- Front cover of a potato peeler's control box, which hangs on the side of a guard. It carries the controls; only 24 V inside.
- Datum: lower front corner at the guard; x back, y away from the guard, z up.
- A fixed tray closes the guard side and the back, out to x 108. It offers M4 studs through the front at y 13, z 38 and 252, and an M4 thread for a screw from below at x 94, y 70.
- Controls: a timer with a 54 mm bezel, and start and stop buttons with 29 mm bezels. All fit 22 mm holes and reach 46 mm behind the panel.
- Room: 160 mm in y, 300 mm in z.
- Wet hands, splashes, daily wiping.
- 300 a year.

The tray closes two sides, so the hood supplies the other four: front, top, bottom and outer side. All are folded from one laser-cut sheet of 1.5 mm 304. It comes off forward with the controls on it, which gives free access to their terminals.

It is 142 mm wide, 265 mm high and 108 mm deep, which leaves ample depth for wires behind the controls. The timer sits at y 88, z 208. Stop is 53 mm below it, and start is 50 mm away toward the guard. That leaves at least 8 mm between bezels for a wet finger. The holes are 22.3 mm.

The folded edges meet at the corners with gaps of about 0.5 mm, so no welding is needed. They shed splashes but don't seal against a jet, which I accept only because the box holds 24 V. At the two front corners on the outer side, where the bends meet, a hole of about 2 mm stays open; a dab of silicone closes it. Three 4.5 mm holes take the fixings.

CAD program (CadQuery, mm):

```python
"""Box hood. Here y runs toward the guard, so the hood lies at negative y."""

import cadquery as cq

SHEET = 1.5
BOX_D = 108
BOX_W = 142
BOX_H = 265
BOX_GAP = 0.5
TIMER, START, STOP, BUTTON_HOLE = (-88, 208), (-42, 228), (-88, 155), 22.3  # IEC 60947-5-1
BOX_STUDS = [(-13, 252), (-13, 38)]
BOX_SCREW = (94, -70)

bend = 2 * SHEET

# front with the top and bottom flanges
hood = (
    cq.Workplane("XY", origin=(0, bend - BOX_W, 0))
    .box(BOX_D, BOX_W - bend, BOX_H, centered=False)
    .edges("|Y and <X")
    .fillet(bend)
    .cut(
        cq.Workplane("XY", origin=(SHEET, bend - BOX_W, SHEET))
        .box(BOX_D - SHEET, BOX_W - bend, BOX_H - 2 * SHEET, centered=False)
        .edges("|Y and <X")
        .fillet(SHEET)
    )
)

# front with the side flange
side = (
    cq.Workplane("XY", origin=(0, -BOX_W, bend))
    .box(BOX_D, BOX_W, BOX_H - 2 * bend, centered=False)
    .edges("|Z and <X and <Y")
    .fillet(bend)
    .cut(
        cq.Workplane("XY", origin=(SHEET, SHEET - BOX_W, bend))
        .box(BOX_D - SHEET, BOX_W - SHEET, BOX_H - 2 * bend, centered=False)
        .edges("|Z and <X and <Y")
        .fillet(SHEET)
    )
)
hood = hood.union(side)

for z in (0, BOX_H - SHEET):  # the flanges close the corners
    hood = hood.union(
        cq.Workplane("XY", origin=(bend, SHEET + BOX_GAP - BOX_W, z))
        .box(BOX_D - bend, bend, SHEET, centered=False)
    )
hood = hood.union(
    cq.Workplane("XY", origin=(bend, -BOX_W, 0.5))
    .box(BOX_D - bend, SHEET, BOX_H - 1, centered=False)
)

for places, d in (([TIMER, START, STOP], BUTTON_HOLE), (BOX_STUDS, 4.5)):
    hood = hood.cut(cq.Workplane("YZ").pushPoints(places).circle(d / 2).extrude(SHEET))
hood = hood.cut(cq.Workplane("XY").pushPoints([BOX_SCREW]).circle(2.25).extrude(SHEET))

result = hood
```
